Motor vibration blurs the picture of a small flying camera. This part holds the camera's right side in a metal side plate and isolates it. 500 a year.

Coordinates are (forward, up) in mm from one datum on the craft.

- The plate is 1.2 mm thick round a window with corners (41.3, 21.2), (46.1, 21), (47.3, 17.6), (50, 14.1), (51.4, 11.4), (54.8, 9.9), (55.7, 5), (52.7, 1.4), (44.6, 5.8), (37.8, 8.2), (36.4, 16), rounded by 2 to 12 mm.
- The camera's flank is 1 mm inward of the plate's inner face.
- Its M2 pivot screw is at (52, 4.5). A second screw, 16 mm away, swings from 120° to 134° above forward.
- Other cameras have the second screw 12.5 to 14 mm away, near (40.4, 10.9).
- The camera weighs up to 10 g, so each side takes 0.25 N in a 5 g turn.
- The tilt is set by hand and must stay put. Fitted without tools, used outdoors.

Silicone is soft enough to damp vibration and stands weather, and it can be moulded with undercuts that snap in.

A 1 mm flange lies on the plate's inner face and fills the gap to the camera. The middle hangs on only three lobes. Elsewhere a 0.6 mm slit separates it from the window and the flange, so it can move a little.

The lobes are 0.2 mm oversize in the window. Behind the 1.2 mm plate they carry a lip that overlaps by 0.5 mm and holds the part in place.

A 2 mm round hole takes the pivot screw. An arc slot at 16 mm radius gives 15.5° of tilt, and a 3.8 mm long slot takes the closer screw spacings. The camera screws clamp on the silicone, whose friction has to hold the angle; that is to be tested.

The model, in FreeCAD:

```python
"""Right insert."""

import math
import FreeCAD as App
import Part
from FreeCAD import Vector

FLANGE_T = 1
WEB_T = 1.2
WINDOW = [(41.3, 21.2, 3), (46.1, 21, 2.2), (47.3, 17.6, 3), (50, 14.1, 8), (51.4, 11.4, 2.5), (54.8, 9.9, 2.2),
          (55.7, 5, 4), (52.7, 1.4, 2.6), (44.6, 5.8, 12), (37.8, 8.2, 3.2), (36.4, 16, 3.5)]
FLANGE = [(41.2, 23.9, 7), (48.1, 22.4, 2.6), (48.8, 18.5, 2), (51.2, 15.7, 8), (53, 12.4, 2.5), (56, 11.5, 2),
          (58, 5.8, 6.5), (54.4, -0.3, 4.5), (50, -0.3, 4.5), (43.4, 3.7, 12), (35.4, 6.7, 4.5), (34.2, 17, 6)]
LOBES = [(44.2, 18.7, 4.2), (52.2, 3.3, 3.1), (38.6, 10, 3.2)]  # where the middle bears in the window: centre, radius
SLIT_W = 0.6
LIP, LIP_T = 0.5, 0.5  # the lobes snap over the web
LOBE_GRIP = 0.2  # and are squeezed in its window
CAMERA_HOLE_D = 2  # M2 side screws of the camera
CAMERA_PIVOT = Vector(52, 4.5, 0)
CAMERA_SLOT, CAMERA_SLOT_L = Vector(40.4, 10.9, 0), 3.8
TILT_SLOT_R, TILT_SLOT_FROM, TILT_SLOT_SWEEP = 16, 119.5, 15.5


def outline(corners):
    """A face from corners, each rounded to its third number."""
    points = [Vector(x, y, 0) for x, y, radius in corners]
    arcs = []
    for i, (x, y, radius) in enumerate(corners):
        corner = points[i]
        back = (points[i - 1] - corner).normalize()
        ahead = (points[(i + 1) % len(points)] - corner).normalize()
        half = back.getAngle(ahead) / 2
        inward = (back + ahead).normalize()
        tangent = radius / math.tan(half)
        arcs.append((corner + back * tangent,
                     corner + inward * (radius / math.sin(half) - radius),
                     corner + ahead * tangent))
    edges = []
    for i, arc in enumerate(arcs):
        edges.append(Part.LineSegment(arcs[i - 1][2], arc[0]).toShape())
        edges.append(Part.Arc(*arc).toShape())
    return Part.Face(Part.Wire(edges))


def prism(face, z, height):
    """The face raised to z and extruded upwards."""
    return face.translated(Vector(0, 0, z)).extrude(Vector(0, 0, height))


def polar(radius, angle):
    """A vector of this length, at an angle in degrees from +x."""
    return Vector(radius * math.cos(math.radians(angle)), radius * math.sin(math.radians(angle)), 0)


def straight_slot(center, length, width):
    """A slot along x, with its overall length."""
    r = width / 2
    x = length / 2 - r
    return Part.Face(Part.Wire([
        Part.LineSegment(center + Vector(-x, -r, 0), center + Vector(x, -r, 0)).toShape(),
        Part.Arc(center + Vector(x, -r, 0), center + Vector(x + r, 0, 0), center + Vector(x, r, 0)).toShape(),
        Part.LineSegment(center + Vector(x, r, 0), center + Vector(-x, r, 0)).toShape(),
        Part.Arc(center + Vector(-x, r, 0), center + Vector(-x - r, 0, 0), center + Vector(-x, -r, 0)).toShape(),
    ]))


def arc_slot(center, radius, start, sweep, width):
    """A slot along an arc, with round ends about the ends of the arc."""
    r = width / 2
    middle, end = start + sweep / 2, start + sweep
    outer = [center + polar(radius + r, a) for a in (start, middle, end)]
    inner = [center + polar(radius - r, a) for a in (end, middle, start)]
    end_tip = center + polar(radius, end) + polar(r, end + 90)
    start_tip = center + polar(radius, start) + polar(r, start - 90)
    return Part.Face(Part.Wire([
        Part.Arc(*outer).toShape(),
        Part.Arc(outer[2], end_tip, inner[0]).toShape(),
        Part.Arc(*inner).toShape(),
        Part.Arc(inner[2], start_tip, outer[0]).toShape(),
    ]))


def make_right_insert():
    window = outline(WINDOW)
    middle, squeezed, lipped = (window.makeOffset2D(by) for by in (-SLIT_W, LOBE_GRIP, LIP))
    lobes = Part.makeCompound([Part.Face(Part.Wire(Part.makeCircle(radius, Vector(x, y, 0))))
                               for x, y, radius in LOBES])

    slit = prism(window, -FLANGE_T, FLANGE_T)
    slit = slit.cut(prism(middle, -FLANGE_T, FLANGE_T)).cut(prism(lobes, -FLANGE_T, FLANGE_T))
    body = prism(outline(FLANGE), -FLANGE_T, FLANGE_T).cut(slit)

    for z, edge, height in ((0, squeezed, WEB_T), (WEB_T, lipped, LIP_T)):
        bearing = prism(edge, z, height).common(prism(lobes, z, height))
        layer = bearing.fuse(prism(middle, z, height))
        body = body.fuse(layer).removeSplitter()

    reach = WEB_T + LIP_T
    for hole in (
        Part.Face(Part.Wire(Part.makeCircle(CAMERA_HOLE_D / 2, CAMERA_PIVOT))),
        straight_slot(CAMERA_SLOT, CAMERA_SLOT_L, CAMERA_HOLE_D),
        arc_slot(CAMERA_PIVOT, TILT_SLOT_R, TILT_SLOT_FROM, TILT_SLOT_SWEEP, CAMERA_HOLE_D),
    ):
        body = body.cut(prism(hole, -reach, 2 * reach))
    return body.removeSplitter()


result = make_right_insert()
Part.show(result)
```
